A glass encoder disc, 42 mm across with a 12 mm bore and 1.1 mm thick, has to be carried on a 5.98 mm shaft so that its tracks run true within 0.01 mm. Measured along the shaft from the bearing's inner ring, the housing's rim (15 to 22 mm diameter) stands out 0.5 mm, the fixed reticle's face lies at 2.7 mm and the disc must run 0.3 mm beyond it, and the shaft ends at 5.5 mm; a shim ring 6 x 8, picked at about 0.3 mm, goes against the bearing first. A detector board comes within 12.5 mm of the axis; the need is 20,000 a year.

True running decides how it is made: bore and disc seat are turned in one holding from 303 bar, which cuts cleanly.

A 20 mm flange, 1.5 thick, carries the glass and stays 2.5 mm inside the board's edge. On the bearing side a nose of 8.4 mm diameter and 1.2 long rests on the shim. With the shim it lifts the flange to 1.5 mm from the bearing, 1 mm clear of the housing's rim; without the nose the flange would strike it. The disc's seat then lies at 3.0 mm, and the shim trims the optical gap.

The pilot is 11.9 mm in the disc's 12 mm bore. That play is deliberate: the disc is shifted until its tracks run true, and then its adhesive is cured. The pilot is 2.5 mm long and so extends the 6 mm bore to 5.2 mm, all of it bonded to the shaft.

A neck at the pilot's foot, 11.4 mm in diameter and 0.5 mm wide, lets the glass sit flat. On a plain pilot the 0.2 mm radius at the foot would reach 12.3 mm diameter, so the square edge of the disc's 12 mm bore would ride up on it by 0.07 mm, and the disc would tilt once it is shifted. In the neck that radius ends at 11.8 mm, inside the pilot's own 11.9 mm, so the disc clears it even when shifted against the pilot. Above the neck, the pilot still stands in the last 0.6 mm of the disc's bore.

The part in OpenSCAD (millimetres):

```openscad
// Disc hub. Bonded to the shaft, with its nose on the shim; the disc is centred on it by its tracks, to 0.01, before its adhesive is cured.
// z runs from the nose's face, which the shim holds 0.3 mm off the bearing's inner ring.

$fn = 96;

ENCODER_BEARING = [6, 15, 5, 2.8, 7];  // 696
ENCODER_SHOULDER_D = 8.4;
DISC_HUB_D = 20;
DISC_HUB_NOSE = 1.2;
DISC_HUB_T = 1.5;
DISC_HUB_PILOT = 2.5;
CODE_BORE = 12;
// at the pilot's foot, so that its corner radius stays clear of the disc's edge
DISC_HUB_NECK_D = 11.4;
DISC_HUB_NECK_W = 0.5;
DISC_HUB_NECK_R = 0.2;

DISC_HUB_L = DISC_HUB_NOSE + DISC_HUB_T + DISC_HUB_PILOT;
DISC_HUB_BORE = ENCODER_BEARING[0];

// Points on an arc about c, from angle a to angle b.
function arc(c, r, a, b, steps = 12) =
    [for (i = [0 : steps]) let (t = a + (b - a) * i / steps) c + r * [cos(t), sin(t)]];

DISC_HUB_TOP = concat(
    [
        [CODE_BORE / 2 - 0.35, DISC_HUB_L],
        [CODE_BORE / 2 - 0.05, DISC_HUB_L - 0.3],
        [CODE_BORE / 2 - 0.05, DISC_HUB_NOSE + DISC_HUB_T + DISC_HUB_NECK_W]
    ],
    arc([DISC_HUB_NECK_D / 2 + DISC_HUB_NECK_R, DISC_HUB_NOSE + DISC_HUB_T + DISC_HUB_NECK_W - DISC_HUB_NECK_R],
        DISC_HUB_NECK_R, 90, 180),
    arc([DISC_HUB_NECK_D / 2 + DISC_HUB_NECK_R, DISC_HUB_NOSE + DISC_HUB_T + DISC_HUB_NECK_R],
        DISC_HUB_NECK_R, 180, 270),
    [
        [DISC_HUB_D / 2, DISC_HUB_NOSE + DISC_HUB_T],
        [DISC_HUB_D / 2, DISC_HUB_NOSE]
    ]
);

module hub() {
    rotate_extrude()
        polygon(concat(
            [[DISC_HUB_BORE / 2, DISC_HUB_L]],
            DISC_HUB_TOP,
            [
                [ENCODER_SHOULDER_D / 2, DISC_HUB_NOSE],
                [ENCODER_SHOULDER_D / 2, 0],
                [DISC_HUB_BORE / 2, 0]
            ]
        ));
}

hub();
```
